A slope mower carries a sealed 12 V battery on its deck. This part holds it down while the machine pitches and jolts.

- The battery weighs 9.6 kg and has a flat top, 126 mm wide and 166 mm long.
- Two upright M6 rods stand 146 mm apart, on the battery's cross middle line, one on each side.
- Terminals and cable lugs rise above the top. They come to within 44 mm of that middle line, and the part must stay well clear of them.
- Worst jolt: 5 g upward, 470 N shared by the two rods. Tightening may put 1 kN on each rod.
- It sits under a hood, in damp air.
- 40 a year.

The rods stand only 10 mm outside the battery, so a flat strip across the top is enough, and it needs no bends. It is laser-cut from 5 mm S235 and powder coated against damp.

At 1 kN on each rod the strip bends over the battery's edge with 1,000 N × 10 mm = 10 Nm. A section of 30 × 5 mm has a modulus of 125 mm³, which gives 80 MPa. The jolt alone adds less than a quarter of that.

The width of 30 mm leaves 29 mm to the nearest cable lug. The strip is 166 mm long, so 10 mm of metal lies beyond the middle of each 6.6 mm hole. The corners are rounded to 6 mm.

The model, in FreeCAD:

```python
"""Battery strap."""

import FreeCAD as App
import Part
from FreeCAD import Vector

SIDES = (-1, 1)
CLEAR = {3: 3.4, 4: 4.5, 5: 5.5, 6: 6.6, 8: 9, 10: 11, 12: 13.5, 16: 17.5, 20: 22}  # clearance holes, ISO 273 medium
BATTERY_BOLTS = 146
STRAP_T = 5


def block(x, y, z, r=0):
    """A box between the limits x, y and z, its upright edges rounded."""
    box = Part.makeBox(x[1] - x[0], y[1] - y[0], z[1] - z[0], Vector(x[0], y[0], z[0]))
    if r:
        upright = [e for e in box.Edges if e.BoundBox.ZLength > (z[1] - z[0]) / 2]
        box = box.makeFillet(r, upright)
    return box


def drill(shape, starts, way, d, depth):
    """Holes from each start, along a way."""
    return shape.cut([Part.makeCylinder(d / 2, depth, Vector(*start), way) for start in starts])


part = block((-BATTERY_BOLTS / 2 - 10, BATTERY_BOLTS / 2 + 10), (-15, 15), (0, STRAP_T), 6)
part = drill(part, [(side * BATTERY_BOLTS / 2, 0, 0) for side in SIDES], Vector(0, 0, 1), CLEAR[6], STRAP_T)

result = part
Part.show(result)
```
